Two struts, one each side of a crane's boom, press a roller axle down on its rails. Each joins a 40 mm pin, fixed in the strut and held by an 8 mm end cap, to the 40 mm axle 250 mm away, on which it rocks by a sealed roller bearing of 40 × 80 × 28 mm that goes in from the inner side. The inner faces stand 38 mm from the centreline, and everything, caps included, must stay within 82 mm of it. A strut carries 19.4 kN at rated load and an estimated 41 kN when the load bumps a stop; 400 are made a year for indoor use, within reach of hands.

The bearing sets the thickness. At 30 mm the plate holds its full 28 mm width and keeps a 2 mm lip, with a 70 mm bore, for the outer ring to rest on. With the cap the strut ends 76 mm from the centreline, inside the 82 mm allowed.

It is flame-cut from S355 plate, and pin bore and bearing seat are then bored in one set-up, so they are parallel and 250 mm apart. Both have a 1 mm lead-in on the inner side.

The axle end has a 55 mm radius, which leaves 15 mm round the bearing. The strut is pushed, so the bearing presses on the solid plate toward the pin: 41 kN over 80 × 28 mm is 18 MPa. Even as a pull, over two sections of 15 × 28 mm, it would be only 49 MPa. The pin's end has an 85 mm radius, more than its load asks, and straight flanks join the two.

Two 8.5 mm holes between the bores hold the plate on the mill while its outline is broken by 0.3 mm.

The model, in build123d:

```python
"""Strut. Origin: the pin's axis on the inner face; X runs toward the axle, Z outward."""

import math
from build123d import *

BC = 250
EDGE_BREAK = 0.3  # on the cut edges that lie open to the hand
PIN_D = 40
LINK_BEARING = (40, 80, 28)
BOSS_BORE = 70
STRUT_T, STRUT_TOP_R, STRUT_END_R = 30, 85, 55
STRUT_HOLES, TOOLING_D = [(135, 0), (180, 0)], 8.5  # they hold the strut on the mill
TIGHT = 0.012
LINK_SEAT = LINK_BEARING[1] - TIGHT
BOTTOM = (Align.CENTER, Align.CENTER, Align.MIN)


def break_outline(plate):
    """Breaks the outline of the plate that is open, on both of its faces."""
    levels = plate.faces().filter_by(Plane.XY).group_by(Axis.Z)
    chamfer([edge for face in levels[0] + levels[-1] for edge in face.outer_wire().edges()], EDGE_BREAK)


def strut_outline():
    slope = math.asin((STRUT_TOP_R - STRUT_END_R) / BC)
    top, end = ((x + r * math.sin(slope), r * math.cos(slope)) for x, r in ((0, STRUT_TOP_R), (BC, STRUT_END_R)))
    with BuildSketch() as outline:
        with BuildLine():
            ThreePointArc(top, (-STRUT_TOP_R, 0), (top[0], -top[1]))
            Line((top[0], -top[1]), (end[0], -end[1]))
            ThreePointArc((end[0], -end[1]), (BC + STRUT_END_R, 0), end)
            Line(end, top)
        make_face()
    return outline.sketch


seat = LINK_SEAT / 2
with BuildPart() as strut:
    extrude(strut_outline(), STRUT_T, dir=(0, 0, 1))
    break_outline(strut)
    Hole(PIN_D / 2)
    Cone(PIN_D / 2 + 1, PIN_D / 2, 1, align=BOTTOM, mode=Mode.SUBTRACT)
    with Locations(*STRUT_HOLES):
        Hole(TOOLING_D / 2)
    with Locations((BC, 0)):
        Hole(BOSS_BORE / 2)
        Cylinder(seat, LINK_BEARING[2], align=BOTTOM, mode=Mode.SUBTRACT)
        Cone(seat + 1, seat, 1, align=BOTTOM, mode=Mode.SUBTRACT)

result = strut.part
```
